A servo motor's magnets sit on a core that carries their flux and passes their torque to the shaft.

- Shaft: seat 34.06 mm in diameter and 27 long, starting at a 38 mm collar (z = 0). The core comes on from the rear and rests on the collar.
- Magnets: ten poles in two rows, each row 11.5 long, from z = 0 to 23. Their hollow backs have a radius of 36.54 mm, with 0.04 mm of glue under them.
- Torque 7.2 N m at peak, speed up to 3000 rpm.
- Inertia is welcome: at least 4.5 kg cm² from this part.
- The finished rotor is balanced by taking metal away, which must not touch the magnets.
- Rear bearing from z = 49.5.
- 50,000 a year, at low cost.

Because inertia is wanted, the core stays solid, and solid steel also carries the flux under surface magnets. S355 tube, turned, is the cheapest start. The bore and the magnets' seat are cut in one set-up, so the magnets run true to the shaft.

The outside is turned to 72.97 mm, because the shrink fit swells it by 0.028 mm in diameter. On the shaft it measures 73 mm, which leaves the 0.04 mm for glue. Turned to 73 mm, it would leave only 0.026 mm under the magnets, 0.014 too little. The bore is 34 mm, 0.06 under the shaft. Shrunk on, that gives about 145 MPa of pressure and 225 MPa of hoop stress under the magnets. Combined (von Mises), the bore sees at most about 330 MPa, close below the 345 that S355 yields at in walls over 16 mm. The grip is far more than 7.2 N m needs. No key is required.

Behind the magnets the core goes on for 4 mm as a 56 mm hub. Balancing metal comes off there, clear of the magnets. Ring and hub together give 4.8 + 0.26 = 5.1 kg cm². A 0.5 mm chamfer at the collar's end of the bore leads the core on to the shaft.

The model, in FreeCAD:

```python
"""Rotor core."""

import FreeCAD as App
import Part
from FreeCAD import Vector

LEAD_IN = 0.5
CORE_SEAT_D = 34
STACK_L = 23
CORE_D = 72.97  # the shrink fit swells it to 73, which leaves 0.04 for the magnets' glue
CORE_HUB_D, CORE_HUB_L = 56, 4  # a hub behind the magnets, where the rotor is balanced
CORE_L = STACK_L + CORE_HUB_L


def half_section(points):
    """Half a section through the axis from (r, z) points."""
    corners = [Vector(r, 0, z) for r, z in points]
    return Part.Face(Part.makePolygon(corners + corners[:1]))


CORE_HUB = [(CORE_HUB_D / 2, STACK_L), (CORE_HUB_D / 2, CORE_L - LEAD_IN), (CORE_HUB_D / 2 - LEAD_IN, CORE_L)]
CORE_RIM = [
    (CORE_D / 2 - 0.3, 0),
    (CORE_D / 2, 0.3),
    (CORE_D / 2, STACK_L - 0.3),
    (CORE_D / 2 - 0.3, STACK_L),
]
CORE_BORE = [(CORE_SEAT_D / 2, CORE_L), (CORE_SEAT_D / 2, LEAD_IN), (CORE_SEAT_D / 2 + LEAD_IN, 0)]

core = half_section(CORE_RIM + CORE_HUB + CORE_BORE).revolve(Vector(0, 0, 0), Vector(0, 0, 1), 360)

result = core
Part.show(result)
```
